This bar is the floor of a vibratory feeder's track. Plastic clips 20 mm long travel on it from a bowl to a gripper.

Datum: x = 0 at the guides' entry end, y = 0 midway between the guides' seats, z = 0 on the track plate. Clips run at z = 12. The bowl's outlet is at x = -1.5 and may sit 0.5 mm low; the stop is at x = 738.5. Touch neither.

Guides bear on y = ±6 up to x = 652. Their M4 screws, at z = 6 and every 56 mm from x = 28 to 644, enter 5 mm from one side and 6 mm from the other. M4 screws through the plate enter 5 mm from below, every 112 mm from x = 56 to 616.

The track swings 0.2 mm each way at 100 Hz in a dry hall. Exposed metal is earthed through the plate. Quantity: 400 a year.

Counted from the last plate screw, at x = 616, the bar is a 121 mm cantilever on a track shaking at 100 Hz. A solid 12 x 12 mm steel section has its first frequency there at 0.56 √(EI/m)/L² = 0.56 x √(334/1.14)/0.121², about 650 Hz, so the free end follows the track.

The length is 737 mm. That leaves 1.5 mm at each end, more than the swing and easily bridged by a 20 mm clip. The first 10 mm of the top slope down by 1 mm, so a clip from a low outlet rides up instead of hitting an edge.

I mill it from 304 stainless and leave it uncoated: there is no layer to wear under the clips or to break the earth path.

Twelve M4 threads go right through and serve both guides, whose screws use 11 of the 12 mm. The six from below lie midway between them and leave 4.1 mm under the running face.

CAD program (FreeCAD, mm):

```python
"""Running bar."""

import FreeCAD as App
import Part
from FreeCAD import Vector

PITCH = {4: 0.7, 5: 0.8, 6: 1}
TAP_DRILL = {4: 3.3, 5: 4.2, 6: 5}
BAR, BAR_L = 12, 737
LEAD_L = 10
BAR_LEAD_IN = 1
GUIDE_PITCH = 56
GUIDE_SCREWS = [28 + GUIDE_PITCH * i for i in range(12)]  # from the entry; all twelve are plain through threads
BAR_SCREWS, BAR_DEPTH = [GUIDE_PITCH * i for i in range(1, 12, 2)], 6.5  # from below


def drill_depth(d, depth):
    return depth + 2 * PITCH[d]


def tapped_hole(d, depth, position, direction):
    thread = Part.makeCylinder(d / 2, depth, position, direction)
    drill = Part.makeCylinder(TAP_DRILL[d] / 2, drill_depth(d, depth), position, direction)
    return thread.fuse(drill)


points = [(0, 0), (BAR_L, 0), (BAR_L, BAR), (LEAD_L, BAR), (0, BAR - BAR_LEAD_IN), (0, 0)]
profile = Part.makePolygon([Vector(x, -BAR / 2, z) for x, z in points])
bar = Part.Face(profile).extrude(Vector(0, BAR, 0))

holes = [
    Part.makeCylinder(4 / 2, BAR + 2, Vector(x, -BAR / 2 - 1, BAR / 2), Vector(0, 1, 0))
    for x in GUIDE_SCREWS
]
holes += [tapped_hole(4, BAR_DEPTH, Vector(x, 0, 0), Vector(0, 0, 1)) for x in BAR_SCREWS]

result = bar.cut(holes).removeSplitter()
Part.show(result)
```
